When a robot's battery is slid in from behind, it has to meet its power connector without anyone seeing it. This part holds the fixed half of that connector upright on the chassis floor. 500 a year.

- Heights are from the top of the steel floor, 2.28 mm thick, to which the part is welded.
- The connector's centre is at 62.7 mm. Its body is 44 x 20 mm and passes through the part; its flange sits on the battery side, with two M4 screws 62 mm apart, put in from that side.
- The connector floats by 1.5 mm in itself.
- Plugging in pushes with up to 150 N. The battery's travel is stopped elsewhere.
- The battery's underside runs 6 mm above the floor, and its nose stops 14.8 mm from the flange's seat.

This is an L of 2.28 mm S235: one laser-cut blank, one bend, welded along its foot. It is 84 mm wide, enough for the screws at 62 mm pitch with sheet around them, and 82 mm high.

The plugging force tries to fold it back at the bend: 150 N x 62.7 mm is 9,400 N mm on 84 x 2.28² / 6 = 73 mm³, or 129 MPa. That is a little over half the steel's yield, so no side ribs are needed.

The foot is 26 mm long and points toward the battery. Its last 11 mm lie under the pack, with 3.7 mm to spare.

The window is 47 x 23 mm, 1.5 mm larger than the connector's body on every side. Two self-clinching M4 nuts on the far face let the screws go in from the battery side.

The part in build123d (millimetres):

```python
"""Plug bracket."""

from itertools import pairwise
from build123d import *

FRAME_T = 2.28
CLINCH = {3: (4.2, 6.3, 1.5), 4: (5.4, 7.9, 2), 5: (6.4, 8.7, 2), 6: (8.7, 11, 4), 8: (10.5, 12.7, 5.5)}  # self-clinching nuts: shank, body, height
TUB_Z = 25
PLUG_Z = 90
PLUG_BODY = (44, 20)
PLUG_PITCH = 62
PLUG_BRACKET = (84, 26, 82)
FLOOR_Z = TUB_Z + FRAME_T
SUB = Mode.SUBTRACT


def face_on(y=0):
    return Plane.XZ.offset(-y)


def side_on(x=0):
    return Plane.YZ.offset(x)


def both(*points):
    """Each point, and its mirror image across the second axis."""
    return [(i * u, v) for u, v in points for i in (-1, 1)]


def discs(plane, points, d):
    with BuildSketch(plane) as sketch:
        with Locations(*points):
            Circle(d / 2)
    return sketch.sketch


def panes(plane, points, w, h, r=0):
    """Rectangles with corners r; a radius of half the height makes slots."""
    with BuildSketch(plane) as sketch:
        with Locations(*points):
            if not r:
                Rectangle(w, h)
            elif 2 * r >= min(w, h):
                SlotOverall(max(w, h), min(w, h), rotation=90 * (h > w))
            else:
                RectangleRounded(w, h, r)
    return sketch.sketch


def holes(plane, points, d, depth=10):
    """Round holes, depth to each side of the plane."""
    extrude(discs(plane, points, d), amount=depth, both=True, mode=SUB)


def windows(plane, points, w, h, r=0, depth=10):
    extrude(panes(plane, points, w, h, r), amount=depth, both=True, mode=SUB)


def folded(plane, points, t, r=None):
    """The section of a bent sheet. The points run along one face, the metal lies to their left, and r is the inside radius."""
    near = [Vector(p) for p in points]
    ways = [(b - a).normalized() for a, b in pairwise(near)]
    lefts = [Vector(-w.Y, w.X) for w in ways]
    far = [p + (a + b) * (t / (1 + a.dot(b))) for p, a, b in zip(near, lefts[:1] + lefts, lefts + lefts[-1:])]
    with BuildSketch(plane) as sketch:
        Polygon(*near, *far[::-1], align=None)
        for p, q, (a, b) in zip(near[1:], far[1:], pairwise(ways)):
            outer, inner = (p, q) if a.cross(b).Z > 0 else (q, p)
            fillet(sketch.vertices().sort_by_distance(inner)[0], r or t)
            fillet(sketch.vertices().sort_by_distance(outer)[0], (r or t) + t)
    return sketch.sketch


w, foot, high = PLUG_BRACKET
with BuildPart() as bracket:
    extrude(folded(side_on(), [(-FRAME_T, high), (-FRAME_T, 0), (foot, 0)], FRAME_T), amount=w / 2, both=True)
    windows(face_on(), [(0, PLUG_Z - FLOOR_Z)], PLUG_BODY[0] + 3, PLUG_BODY[1] + 3, 3)
    holes(face_on(), both((PLUG_PITCH / 2, PLUG_Z - FLOOR_Z)), CLINCH[4][0])

result = bracket.part
```
